This arm is the upper spring leaf and jaw of a wafer clamp, closed by a lever lying on it. x starts at the lower jaw's front corners, z at the handle's underside.

Requirements:
- Touch the wafer (300 mm, centre x −131.4) only in its outer 6 mm, from z 10.2 unloaded.
- Clear two 3.2 mm stop pins at (14.7, ±40.5) and an 11 mm boss at x 32, up to z 19.
- Sit on the lower tail at z 12, x 93.5 to 150, 23 wide; its pocket is 8 x 19 at x 100.5. Windows 17 wide in its floor, at x 100.5, 130.7 and 145, drain both tails.
- Take an M4 cheese-head screw, head 7 x 2.6, flush at z 22, x 138.
- Share a peg eye, 19.5 x 11.5, R4, at x 116.
- Bear the lever at x 41, z 29.5, inside its 18 mm channel: 110 N down, 32 N of drag.
- Pass a 3 mm hook between x 78 and 89, and catch it at x 89, z 17.9.
- 140 °C; washable; metal-free; 2,000 yearly.

A ridge 12 mm wide and 3 mm thick carries the lever. It stands about 11 mm above the leaf, so 32 N of drag bends its foot with some 340 N mm, or 19 MPa. Unfilled PEEK allows 57 when cool. At 140 °C, just below its glass transition, it yields at roughly 40, still twice the 19, but it begins to soften and creeps: a leaf left latched that hot loses some of its grip. A 2 mm rib in the hollow below takes the ridge's push.

The arm is injection moulded, with leaf and tail cored from below under a top wall of about 3 mm, so water runs out.

Two wings spread the jaw to 92 mm, because the rim's curve then gives the grip more depth against tipping. Their land is a 5 mm band; ahead of it the mouth flares at 6°, clear of the wafer's face.

The window for the hook is 3.3 mm wide, to guide it, and its rear edge is the catch. An 11.6 mm hole clears the boss. A hollow key, 0.15 mm smaller all round than its pocket, locates the tail, and the screw sits in a 7.3 mm recess.

The model, in build123d:

```python
"""Upper arm."""

import math
from build123d import *

DRAFT = 1
WALL, RIB = 3, 2
PLAY = 0.3
EDGE_R, SOFT_R, RIM_R, FINE_R = 2, 1.5, 0.8, 0.4
FLOOR_R = 0.6  # inside the corings
LENGTH, WIDTH, HEIGHT = 150, 23, 22
CORNER_R = 3
SEAM_Z = 12
EYE_X, EYE = 116, (19.5, 11.5, 4)
EYE_WALL = 1.7
KEY_X, KEY, KEY_H = 100.5, (8, WIDTH - 2 * RIB, 2), 2.5  # key between the tails
KEY_WALL, KEY_PLAY = 1.5, 0.15
JAW_Y, HOLLOW = 46, 4
TAIL_CORNER = (LENGTH, WIDTH / 2, CORNER_R)
WING_PLAN = [(5.5, JAW_Y, 1.5), (11.8, JAW_Y, 1.5), (16, 16.5, 0)]
UPPER_PLAN = [(11.5, 40, 0), (29, WIDTH / 2, 16), TAIL_CORNER]
UPPER_ROOM, ROOM_HOLLOW = [(16.5, 27.5, 1), (28, 9, 16), (95, 9, 1)], 2.5  # behind the land
WAFER_R = 150
LAND_Z = 8.1
FREE_GAP = 2.1
BITE = 5
MOUTH_ANGLE = 6
PIN_X = 14.7
PIN_Y = 40.5
PIN_D = 3.2
WAFER_X = PIN_X - math.sqrt((WAFER_R + PIN_D / 2) ** 2 - PIN_Y**2)
LEAF_Z = 7
GRIP_Z = LAND_Z + FREE_GAP
BLEND_R = 60
UPPER_BELOW = [(0, GRIP_Z), (22, GRIP_Z), (38, 9), (70, 9.6), (86, SEAM_Z), (LENGTH + 1, SEAM_Z)]
UPPER_ABOVE = [(0, 13.4), (36, 18.3), (58, 20.2), (131, HEIGHT), (LENGTH + 1, HEIGHT)]
SCREW_X = 138
CLEAR_D = 4.5
SCREW_HEAD_D = 7
SCREW_HEAD_H = 2.6
POST_X, PIVOT_Z = 32, 31.5
POST_HOLE_D = 11.6
LEVER_TILT = 1.5
STROKE = 6.5
RIDGE_X, RIDGE_W, RIDGE_T, RIDGE_R = 9, 12, 3, 1.2
PRELOAD = 0.25  # the raised lever still bends the leaves so far at the ridge
RIDGE_Z = PIVOT_Z - WALL + RIDGE_X * math.sin(math.radians(STROKE - LEVER_TILT)) + PRELOAD
HOOK_T = 3
CATCH_X, CATCH_Z, WINDOW_L = 89, 17.9, 11  # on the upper arm
WAY_W = HOOK_T + PLAY
WINDOW_X = CATCH_X - WINDOW_L / 2


def plan(half, hollow=0):
    """An outline that is symmetric about X, with a straight or hollow front edge."""
    points = [(x, -y) for x, y, _ in half] + [(x, y) for x, y, _ in reversed(half)]
    with BuildSketch() as outline:
        with BuildLine():
            Polyline(points, close=not hollow)
            if hollow:
                ThreePointArc(points[-1], (points[0][0] + hollow, 0), points[0])
        make_face()
        for x, y, radius in half:
            if radius:
                fillet([v for v in outline.vertices() if math.dist((v.X, abs(v.Y)), (x, y)) < 0.01], radius)
    return outline.sketch


def tail_room(front):
    """The outline of a tail's coring, which leaves a wall round the eye."""
    with BuildSketch() as room:
        add(plan([(x, WIDTH / 2 - RIB, 0) for x in (front, LENGTH - RIB)]))
        with Locations((EYE_X, 0)):
            RectangleRounded(EYE[0] + 2 * EYE_WALL, EYE[1] + 2 * EYE_WALL, EYE[2] + EYE_WALL, mode=Mode.SUBTRACT)
        fillet(room.vertices().group_by(Axis.X)[0] + room.vertices().group_by(Axis.X)[-1], RIM_R)
    return room.sketch


def block(half):
    """A plan with a hollow front, raised through the upper arm's height, drafted about the seam."""
    with BuildPart() as raised:
        with BuildSketch():
            add(plan(half, HOLLOW))
        extrude(amount=HEIGHT)
        draft(raised.faces().filter_by(Plane.XY, reverse=True), Plane.XY.offset(SEAM_Z), DRAFT)
    return raised.part


def beyond(line, z):
    """All that lies between a blended side line and the level z, across the whole jaw."""
    back = line[-1][0] + abs(z - line[-1][1]) * math.tan(math.radians(DRAFT))
    with BuildPart() as slab:
        with BuildSketch(Plane.XZ):
            with BuildLine():
                FilletPolyline(line, radius=BLEND_R)
                Polyline(line[-1], (back, z), (line[0][0], z), line[0])
            make_face()
        extrude(amount=2 * JAW_Y, both=True)
    return slab.part


def rim(part, way):
    """The edges round the faces that look up (1) or down (-1)."""
    found = [e for f in part.faces() if f.normal_at().Z * way > 0.9 for e in f.edges()]
    return ShapeList(e for e in found if found.count(e) == 1)


def ramp(z, angle):
    """The room ahead of a land at the level z: from the bite's inner edge it rises at the angle, or falls."""
    edge, run = WAFER_R - BITE, 1 / math.tan(math.radians(angle))
    with BuildPart() as cone, Locations((WAFER_X, 0, z)):
        Cone(edge + run, edge - run, 2, rotation=(0, 0, 180))
    return cone.part


with BuildPart() as room:
    with BuildSketch(Plane.XY.offset(LEAF_Z)):
        add(plan(UPPER_ROOM, ROOM_HOLLOW))
        with Locations((POST_X + RIDGE_X, 0)):
            Rectangle(RIB, WIDTH, mode=Mode.SUBTRACT)
    extrude(amount=HEIGHT - LEAF_Z, taper=DRAFT)
    add(Pos(Z=-WALL) * beyond(UPPER_ABOVE, 2 * HEIGHT), mode=Mode.SUBTRACT)
    fillet(rim(room, 1), FLOOR_R)
with BuildPart() as wings:
    add(block(WING_PLAN))
    add(beyond(UPPER_ABOVE, 2 * HEIGHT), mode=Mode.SUBTRACT)
    split(bisect_by=Plane.XY.offset(GRIP_Z))
    fillet(rim(wings, 1).sort_by(Axis.X)[:-1], RIM_R)
    # The mouth flares ahead of the land, clear of the wafer's face
    add(ramp(GRIP_Z, MOUTH_ANGLE), mode=Mode.SUBTRACT)
    fillet(wings.edges(Select.LAST).sort_by(Axis.X)[-1], EDGE_R)
    fillet(rim(wings, -1).sort_by(Axis.X)[:-1], FINE_R)
with BuildPart() as arm:
    add(block(UPPER_PLAN))
    add(beyond(UPPER_ABOVE, 2 * HEIGHT), mode=Mode.SUBTRACT)
    fillet(rim(arm, 1).sort_by(Axis.X)[1:], EDGE_R)
    add(beyond(UPPER_BELOW, -HEIGHT), mode=Mode.SUBTRACT)
    add(wings)
    # Hanging eye
    with BuildSketch(Plane.XY.offset(HEIGHT)), Locations((EYE_X, 0)):
        RectangleRounded(*EYE)
    extrude(amount=SEAM_Z - HEIGHT, taper=DRAFT, mode=Mode.SUBTRACT)
    fillet(arm.edges(Select.LAST).filter_by_position(Axis.Z, HEIGHT - WALL, HEIGHT), SOFT_R)
    # Leaf and tail are cored from below
    add(room, mode=Mode.SUBTRACT)
    with BuildSketch(Plane.XY.offset(SEAM_Z)):
        add(tail_room(KEY_X + KEY[0] / 2 + 2 * PLAY))
        with Locations((SCREW_X, 0)):
            Circle(SCREW_HEAD_D / 2 + RIB, mode=Mode.SUBTRACT)
    extrude(amount=HEIGHT - WALL - SEAM_Z, taper=DRAFT, mode=Mode.SUBTRACT)
    # Hollow key, open to the drain under it
    with BuildSketch(Plane.XY.offset(SEAM_Z)), Locations((KEY_X, 0)):
        offset(RectangleRounded(*KEY), -KEY_PLAY)
    extrude(amount=-KEY_H, taper=DRAFT)
    with BuildSketch(Plane.XY.offset(SEAM_Z - KEY_H)), Locations((KEY_X, 0)):
        offset(RectangleRounded(*KEY), -KEY_WALL)
    extrude(amount=CATCH_Z - SEAM_Z + KEY_H, taper=DRAFT, mode=Mode.SUBTRACT)
    # Ridge: it reaches into the lever, nearly to the pivot's height, so that it hardly rubs
    with BuildSketch(Plane.XY.offset(CATCH_Z)), Locations((POST_X + RIDGE_X, 0)):
        Rectangle(RIDGE_T, RIDGE_W)
    extrude(amount=RIDGE_Z - CATCH_Z, taper=DRAFT)
    fillet(arm.edges(Select.LAST).sort_by(Axis.Z)[:4], FLOOR_R)
    fillet(arm.edges().group_by(Axis.Z)[-1].sort_by(SortBy.LENGTH)[-2:], RIDGE_R)
    # The hook's window, and room for the post's boss
    with BuildSketch(Plane.XY.offset(CATCH_Z - PLAY)), Locations((WINDOW_X, 0)):
        Rectangle(WINDOW_L, WAY_W)
    extrude(amount=HEIGHT - SEAM_Z, taper=-DRAFT, mode=Mode.SUBTRACT)
    with Locations((POST_X, 0, HEIGHT)):
        Hole(POST_HOLE_D / 2)
    # Screw seat
    with Locations((SCREW_X, 0, HEIGHT)):
        CounterBoreHole(CLEAR_D / 2, (SCREW_HEAD_D + PLAY) / 2, SCREW_HEAD_H)

result = arm.part
```
